Two coils, 20 t together, lie in a welded cradle that a crane sets on a rail cart's flat steel deck. Design the plate at the cradle's foot. From the cradle's centre, x along and y across, it is welded between end plates at x ±1,113 and side plates at y ±785, and carries five upright ribs, 12 mm thick, at x 0, ±370 and ±740. Four upright pins of 50 mm on the deck, at ±850/±700, locate it; the finished weldment may be out by up to 3 mm at each. Charging gas rises from four deck slots, 40 × 240 mm, centred at ±150/±300, and must get past the plate. We build 40 cradles a year.

The ribs carry the coils out to the sides of the deck, so the plate has to tie their feet together and hold position, and most of its middle can go. I cut it by laser from 12 mm S355, the ribs' own thickness, which suits an even fillet weld.

Six windows of 270 × 1,200 mm lie between the ribs and end plates. They leave a 100 mm strip under each rib and 185 mm along each side. They take away about 180 kg, and the middle pair stands clear over the gas slots. Their corners have 40 mm radii.

The pin holes are 56 mm, which gives 3 mm all round a 50 mm pin. They can therefore be cut with the outline, and need no boring after the cradle has been welded. They sit in the wide side strips, 72 mm from the nearest window.

The model, in build123d:

```python
"""Cradle base."""

from build123d import *

SIDE_T = 10
WINDOW_R = 40
PINS = [(x, y) for x in (-850, 850) for y in (-700, 700)]
PIN_D = 50
PIN_PLAY = 6
CRADLE_X = 1125
CRADLE_Y = 795
CRADLE_T = 12
CRADLE_IN_X, CRADLE_IN_Y = CRADLE_X - CRADLE_T, CRADLE_Y - SIDE_T
RIBS = 5
RIB_PITCH = 370
BASE_WINDOW = (270, 1200)


def holes(points, d):
    """Discs to subtract from a sketch."""
    return [Pos(*p) * Face(Wire.make_circle(d / 2)) for p in points]


with BuildPart() as base:
    with BuildSketch():
        Rectangle(2 * CRADLE_IN_X, 2 * CRADLE_IN_Y)
        with GridLocations(RIB_PITCH, 0, RIBS + 1, 1):
            RectangleRounded(*BASE_WINDOW, WINDOW_R, mode=Mode.SUBTRACT)
        add(holes(PINS, PIN_D + PIN_PLAY), mode=Mode.SUBTRACT)
    extrude(amount=CRADLE_T)

result = base.part
```
